- Top and sloping desk of a robot's operator console. It carries screen, hatch, switches and antennas.
- It lies on side walls 670 mm apart outside, on a back wall and, with its lower edge, on a sill whose top is 852 mm above the floor. It is joined to them all. Flat top at 1,013 mm above the floor, 165 mm deep; desk at 55°, 195 mm long, down to the front. The walls' front corners have a 75 mm radius. The back wall has a recess 37 mm deep, 130 wide at its bottom and 204 at its mouth.
- Desk datum: middle of its lower edge; u right, v up the slope.
- Screen 206 x 135 at (-185, 112), studs M3 on 222 x 80.
- Hatch 118 x 144 at (21, 107), hinged below.
- Switch group at (209, 114): five 22 mm fittings and one 12 mm lamp.
- Two flush antennas, 124 x 102, in the top.
- An arm swings 24 mm above: nothing may stand higher than the top.
- 60 a year.

Top and desk are one sheet with one bend, so no seam lies under the operator's hands. DC01 steel, 2 mm thick, bends cleanly and welds to the walls. All openings are laser-cut in the flat.

Screen and antenna openings are 1 mm larger than what they take, and the hatch's 1.5 mm larger, so all can sit flush. That keeps the top free for the arm. Between screen and hatch a bar of 43 mm remains.

The desk's lower corners are cut to part of an ellipse. A 75 mm round corner, seen square to a 55° slope, is 75 / cos 55° = 131 mm long. The back edge follows the wall's recess.

Holes for the screen's studs and for M3 clinch nuts at the hatch's hinges are cut too. Switches get 22.3 mm holes and the lamp 12.2 mm. Powder coat follows the welding.

The part in OpenSCAD (millimetres):

```openscad
// Console hood. The origin is on the floor, 305 behind the desk's lower edge, and the front is toward -y; DESK is the brief's desk datum.

$fn = 96;
eps = 0.1;

LENGTH = 670; // base and cabinet in plan; it travels along x
WIDTH = 610;
CORNER = 75;
SKIN = 2; // every cover, door and panel
BEND = 2; // inside radius of the folds
GAP = 1.5; // the hatch's opening is so much larger, half on each side
END = LENGTH / 2;
SIDE = WIDTH / 2;
CORNER_X = END - CORNER;
DECK_UNDER = 834;
DECK_T = 12;
DECK = DECK_UNDER + DECK_T;
PANEL_HOLE = 22.3;
CONSOLE_TOP = 1013;
CONSOLE_BACK = -28;
SLOPE = 55;
NOTCH_HALF = 65;
NOTCH_DEEP = 37;
SILL_T = 6;
SILL = DECK + SILL_T;
SLOPE_FOOT = SILL + SKIN * cos(SLOPE);
SLOPE_END = -SIDE + (CONSOLE_TOP - SLOPE_FOOT) / tan(SLOPE);
SCREEN = [206, 135];
SCREEN_AT = [-185, 112];
SCREEN_STUDS = [222, 80];
HATCH = [118, 144];
HATCH_AT = [21, 107];
HATCH_HINGE_X = [-14, 56];
CONTROL_AT = [209, 114];
KEY_SWITCHES = [[-46, 24], [46, 24]];
LAMP_AT = [0, 24];
LAMP_HOLE = 12.2;
BUTTONS = [for (x = [-46, 0, 46]) [x, -30]];
ANTENNA = [124, 102];
ANTENNA_AT = [244, -102];

HINGE_ACROSS = 11; // hinge screws from the pin, and from the middle along it
HINGE_ALONG = 8;
CLINCH_HOLE = 4.2;

long_axis = CORNER / cos(SLOPE);

function corners(size, at = [0, 0]) =
    [for (sx = [-1, 1], sy = [-1, 1]) at + [sx * size[0], sy * size[1]] / 2];

function arc(centre, r, from, to, steps = 16) =
    [for (k = [0 : steps]) let (a = from + (to - from) * k / steps) centre + r * [cos(a), sin(a)]];

module DESK() {
    translate([0, -SIDE, SLOPE_FOOT]) rotate([SLOPE, 0, 0]) children();
}

// Cuts a sketch through the sheet whose outer face is at z = 0.
module through() {
    translate([0, 0, -SKIN - eps]) linear_extrude(SKIN + 2 * eps) children();
}

module pad(size, corner, at = [0, 0]) {
    translate(at) offset(r = corner) square(size - 2 * [corner, corner], center = true);
}

module holes(places, d) {
    for (p = places) translate(p) circle(d = d);
}

// The folded sheet, y to the right and z up.
module section() {
    bend = [SLOPE_END + (BEND + SKIN) * tan(SLOPE / 2), CONSOLE_TOP - SKIN - BEND];
    polygon(concat(
        [[CONSOLE_BACK, CONSOLE_TOP]],
        arc(bend, BEND + SKIN, 90, 90 + SLOPE),
        [[-SIDE, SLOPE_FOOT], [-SIDE + SKIN * sin(SLOPE), SILL]],
        arc(bend, BEND, 90 + SLOPE, 90),
        [[CONSOLE_BACK, CONSOLE_TOP - SKIN]]
    ));
}

// the desk's corners follow the side walls' round corners
module desk_corners() {
    for (s = [-1, 1])
        difference() {
            translate([s * (END - CORNER / 2 + 0.5), long_axis / 2 - 0.5])
                square([CORNER + 1, long_axis + 1], center = true);
            translate([s * CORNER_X, long_axis])
                scale([CORNER, long_axis]) circle(r = 1, $fn = 360);
        }
}

// The notch in the back edge, in plan.
module notch() {
    x = NOTCH_HALF + NOTCH_DEEP + eps;
    polygon([
        [x, CONSOLE_BACK + eps],
        [NOTCH_HALF, CONSOLE_BACK - NOTCH_DEEP],
        [-NOTCH_HALF, CONSOLE_BACK - NOTCH_DEEP],
        [-x, CONSOLE_BACK + eps]
    ]);
}

module controls() {
    translate(CONTROL_AT) {
        holes(concat(KEY_SWITCHES, BUTTONS), PANEL_HOLE);
        holes([LAMP_AT], LAMP_HOLE);
    }
}

module hood() {
    difference() {
        rotate([90, 0, 90]) linear_extrude(LENGTH, center = true) section();

        translate([0, 0, CONSOLE_TOP]) through() {
            notch();
            for (s = [-1, 1])
                pad(ANTENNA + [1, 1], 1, [s * ANTENNA_AT[0], ANTENNA_AT[1]]);
        }

        DESK() through() {
            desk_corners();
            pad(SCREEN + [1, 1], 1, SCREEN_AT);
            pad(HATCH + [GAP, GAP], 1, HATCH_AT);
            holes(corners(SCREEN_STUDS, SCREEN_AT), 3);
            // the hinges' fixed leaves
            holes([for (x = HATCH_HINGE_X, s = [-1, 1])
                [x + s * HINGE_ALONG, HATCH_AT[1] - HATCH[1] / 2 - HINGE_ACROSS]], CLINCH_HOLE);
            controls();
        }
    }
}

hood();
```
